Our feeder's shut-off valve and filter regulator need a holder on the back of the frame, with their knobs upward. 200 a year.

The datum is the regulator's axis, at the plane where both bodies bear upward against the holder. The rail's rear face is 28 in front of the axis. Its slot for M6 nuts runs 19.5 above the plane, and the rail reaches from 3 below the plane to 42 above it. Seen from the machine's front, the valve's axis is 41 to the right, fixed by a nipple.

The regulator has a body 40 square, an M30 neck 12 long and a nut 36 across flats and 6 high. The valve has a body 30 square, an M16 neck 8 long and a nut 3 high. The filter hangs 95 below the plane, just inside the frame's underside. To the left, the control box begins 40 from the axis. To the right, the frame's corner angle begins 64 from it and stands 8 out from the rail's rear face.

The units weigh about 0.4 kg, but someone may lean on the knobs with 150 N.

Both units have threaded necks, so a shelf with two holes holds them, and their own nuts clamp it. I make shelf and back from one piece of 1.5 mm stainless 304, laser-cut and bent once.

A hand on the knobs decides the strength. 150 N acts 27 from the middle of the upright leg, and the bend is 85 wide: 150 x 27 / (85 x 1.5² / 6) = 127 MPa, which 304 takes without staying bent. The valve's neck has room for 5 mm of sheet under its nut, so 1.5 is no trouble there.

The holes are 30.5 and 16.5, 41 apart. The shelf reaches 50 from the rail because the regulator's nut, 41.6 over its corners, sweeps out to 48.8. To the left it ends 24 from the regulator's axis, well short of the control box. To the right it ends 61 from that axis, 3 short of the corner angle.

The leg stands up against the rail, 32 high, with two 6.6 holes on the slot's line, 65 apart. Turned upward, it leaves the space under the shelf to the bodies and their fittings.

The part in CadQuery (millimetres):

```python
"""Air panel. A shelf for the shut-off valve and the filter regulator.

The origin lies on the rail's rear face, 28 in front of the regulator's axis, at the plane where the bodies bear.
Seen from the machine's front, x points right, y to the back and z up.
"""

import cadquery as cq


def about(width, middle=0):
    return middle - width / 2, middle + width / 2


CLEAR = {3: 3.4, 4: 4.5, 5: 5.5, 6: 6.6, 8: 9, 10: 11, 12: 13.5}
SHEET = 1.5  # stainless sheet; the bend's inside radius is one thickness
DECK_T = 10
RAIL = 45
PAD_T = 5
UPPER_TOP = -DECK_T - PAD_T
RING_Z = UPPER_TOP - RAIL / 2
NIPPLE_L = 6
AIR_PANEL_X, AIR_PANEL_W, AIR_PANEL_H, AIR_PANEL_Z = (-24, 61), 50, 32, -57
AIR_PANEL_SCREWS = [(x, RING_Z - AIR_PANEL_Z) for x in about(65, sum(AIR_PANEL_X) / 2)]
REGULATOR_AT, REGULATOR_NECK, REGULATOR_W = (0, 28), 30, 40
SHUT_OFF_W = 30
SHUT_OFF_NECK = 16
SHUT_OFF = (REGULATOR_AT[0] + (REGULATOR_W + SHUT_OFF_W) / 2 + NIPPLE_L, REGULATOR_AT[1])

(x0, x1), knee = AIR_PANEL_X, 2 * SHEET

# bent sheet, drawn from the side
panel = (
    cq.Workplane("YZ", origin=(x0, 0, 0))
    .moveTo(AIR_PANEL_W, 0)
    .lineTo(knee, 0)
    .tangentArcPoint((0, knee), relative=False)
    .lineTo(0, AIR_PANEL_H)
    .lineTo(SHEET, AIR_PANEL_H)
    .lineTo(SHEET, knee)
    .tangentArcPoint((knee, SHEET), relative=False)
    .lineTo(AIR_PANEL_W, SHEET)
    .close()
    .extrude(x1 - x0)
)

# free corners of the shelf and of the leg
panel = panel.edges("|Z and >Y").fillet(5)
panel = panel.edges("|Y and >Z").fillet(3)

# necks of the regulator and the shut-off valve
necks = (
    cq.Workplane("XY")
    .moveTo(*REGULATOR_AT)
    .circle((REGULATOR_NECK + 0.5) / 2)
    .moveTo(*SHUT_OFF)
    .circle((SHUT_OFF_NECK + 0.5) / 2)
    .extrude(SHEET)
)
screws = cq.Workplane("XZ").pushPoints(AIR_PANEL_SCREWS).circle(CLEAR[6] / 2).extrude(-SHEET)

result = panel.cut(necks).cut(screws)
```
